When the pump stops, dirt must not fall back out of a pool cleaner's tray, so each of its two dirt ducts needs a closure at its outlet: 100,000 a year. With the outlet's upper edge as datum, the duct's roof runs back level from it, 2.5 mm thick, with two 4 mm holes 10 mm apart and 9 mm behind the edge; the outlet slopes down and outward at 60° to the level, 28 mm wide inside and 33 mm outside, to the tray's floor 27 mm below. The flow must lift the closure some 65° to pass leaves and 25 mm lumps, it must shut without help, and it lives in chlorinated water with sand.

A hinged plate would need a pin that sand can jam, so the flap bends instead. It is one piece of EPDM, 1.2 mm thick, which bears chlorine.

It is moulded to the outlet's own slant: a level root 14 mm long, then a blade that slopes down at 60°. Its rest shape is the shut one, so it closes by its own spring with the weight of the blade helping.

The blade is 33 mm wide and covers the duct's 2.5 mm side walls. It is 31 mm long and ends 0.2 mm above the tray's floor, so it swings without scraping.

Two 3.9 mm studs button into the roof. Their barbs are 5.4 mm across under the 2.5 mm plastic and taper to 3.1 mm, which finds the hole. Two studs also keep the blade square to the outlet, which one would not. The mould parts along the sealing face, and the soft barbs strip out of the core without slides.

CAD program (CadQuery, mm):

```python
"""Non-return flap. Moulded to the slant of an outlet, whose upper edge is the x axis; two studs button it into the tube's roof."""

import math
import cadquery as cq

WALL = 2.5
PLAY = 0.2  # a side, between mouldings that run
BELLY = 12
FLOOR = BELLY + WALL
THROAT = 28
OUTLET_SLANT = 60
SKIRT_SEAT = 1
VALVE_T = 1.2
VALVE_ROOT = 14
STUD_D, STUD_BARB, STUD_PITCH = 4, (5.4, 2), 10
THROAT_TOP, SILL = BELLY + THROAT + WALL, FLOOR + SKIRT_SEAT


def slope(length, draft):
    return abs(length) * math.tan(math.radians(draft))


STUDS = [(side * STUD_PITCH / 2, -VALVE_ROOT + STUD_D + 1) for side in (-1, 1)]  # from the outlet's upper edge
slant = math.radians(OUTLET_SLANT)
VALVE_LENGTH = (THROAT_TOP - SILL - PLAY) / math.sin(slant)
VALVE_TIP = (VALVE_LENGTH * math.cos(slant), -VALVE_LENGTH * math.sin(slant))
VALVE_EDGE = (VALVE_TIP[0] + VALVE_T * math.sin(slant), VALVE_TIP[1] + VALVE_T * math.cos(slant))

knee = VALVE_T * math.tan(slant / 2)
flap = (
    cq.Workplane("YZ")
    .polyline([(-VALVE_ROOT, 0), (0, 0), VALVE_TIP, VALVE_EDGE, (knee, VALVE_T), (-VALVE_ROOT, VALVE_T)])
    .close()
    .extrude(THROAT / 2 + WALL, both=True)
)

stud_r, barb_r = (STUD_D - 0.1) / 2, STUD_BARB[0] / 2
barb_end = -WALL - STUD_BARB[1]
stud = (
    cq.Workplane("XZ")
    .polyline([
        (0, 0),
        (stud_r, 0),
        (stud_r, -WALL),
        (barb_r, -WALL),
        (barb_r - slope(STUD_BARB[1], 30), barb_end),
        (0, barb_end),
    ])
    .close()
    .revolve(360, (0, 0, 0), (0, 1, 0))
)
for x, y in STUDS:
    flap = flap.union(stud.translate((x, y, 0)))

result = flap
```
